Design the lens of a drone's status lamp, which the pilot must see from the side as well as from below.

It sits on a flat, sloping face of the belly shell, about 50 mm long. Datum is the middle of the lamp on that face, with z pointing outward. A round board with LEDs lies on the face: 35 mm across and 1.6 mm thick, with 3.2 mm holes at x = ±12. The shell is 2.2 mm thick there and has 3.2 mm holes in line. Tapping screws, 2.9 x 9.5 mm, come through from inside the shell.

The lens must also hold the board down, since nothing else does. It lives outdoors, gets hit by stubble and spray, and is washed. Yearly need: 1,000.

A half sphere shines alike to all sides, and opal polycarbonate spreads the points of light over it. PC also takes knocks from stubble. It is injection moulded, open side to the core, with no undercut.

The radius is 21 mm and the wall 2 mm. That leaves 1.5 mm round the board's edge, and 42 mm overall fits the 50 mm face.

Two bosses run down from the dome at ±12 mm and end 1.6 mm above the rim, exactly the board's thickness. The screws therefore pull the rim onto the shell and the board onto its seat together, as long as the board is no thicker than that. Boards vary by a tenth, and a thick one holds the rim 0.16 mm off the shell. A thin one leaves the bosses 0.16 mm short, and the screws grip it by bending the shell that far. Taken as an ASA plate 2.2 mm thick and clamped at the rim, the shell yields about 0.002 mm per newton on each screw, so 0.16 / 0.002 = 80 N each will do.

The rim is a flat ring 2 mm wide. Left bare, it would let spray and wash water creep beneath it to the LEDs, and the dome hangs below them like a bowl with no drain. So the joint gets a 3 mm bead of neutral-curing alkoxy silicone, which PC bears (oxime types can craze it), all round the rim's outer edge once the screws are tight. The bead also bridges the 0.16 mm that a thick board leaves under the rim. With it the lens takes up 42 + 2 x 3 = 48 mm of the 50 mm face. To change a board, the bead is cut and laid afresh.

The bosses taper from about 6.8 mm. Their holes are cored to 2.15 mm at the bottom and stop 14 mm in, so the outside stays closed. A 9.5 mm screw loses 2.2 mm in the shell and 1.6 mm in the board, and enters the boss by 5.7 mm. Its point takes up about 2.5 mm of that, so full thread bites over about 3.2 mm. That is π x 2.9 x 3.2 = 29 mm² in shear, and at a cautious 20 MPa for PC each screw holds about 580 N, ample for a lens of 7 g.

The part in CadQuery (millimetres):

```python
"""Lamp dome. Its two bosses press the lamp board against the shell; a bead of silicone round the rim keeps water out."""

import math
import cadquery as cq

DRAFT, PIN_DRAFT = 1, 0.6
LAMP_R = 21
LAMP_WALL = 2
LAMP_SCREW = 12


def tan(a):
    return math.tan(math.radians(a))


def post(d, at, z0, z1, lean=DRAFT):
    """A round boss or core pin of diameter d at z0, narrowing toward z1."""
    far = d / 2 - abs(z1 - z0) * tan(lean)
    return cq.Solid.makeCone(d / 2, far, abs(z1 - z0), cq.Vector(*at, z0), cq.Vector(0, 0, z1 - z0))


def cored(d, at, z0, z1):
    """A core pin that tapers from z0 to the diameter d at z1."""
    return post(d + 2 * abs(z1 - z0) * tan(PIN_DRAFT), at, z0, z1, PIN_DRAFT)


LAMP_BOARD_T = 1.6


def lamp_dome_skin():
    return cq.Workplane("XY").sphere(LAMP_R, angle1=0)


room = cq.Workplane("XY").sphere(LAMP_R - LAMP_WALL)
for s in (-1, 1):
    room = room.cut(post(7, (s * LAMP_SCREW, 0), LAMP_R, LAMP_BOARD_T))

p = lamp_dome_skin().cut(room)
for s in (-1, 1):
    p = p.cut(cored(2.15, (s * LAMP_SCREW, 0), 0, 14))

result = p
```
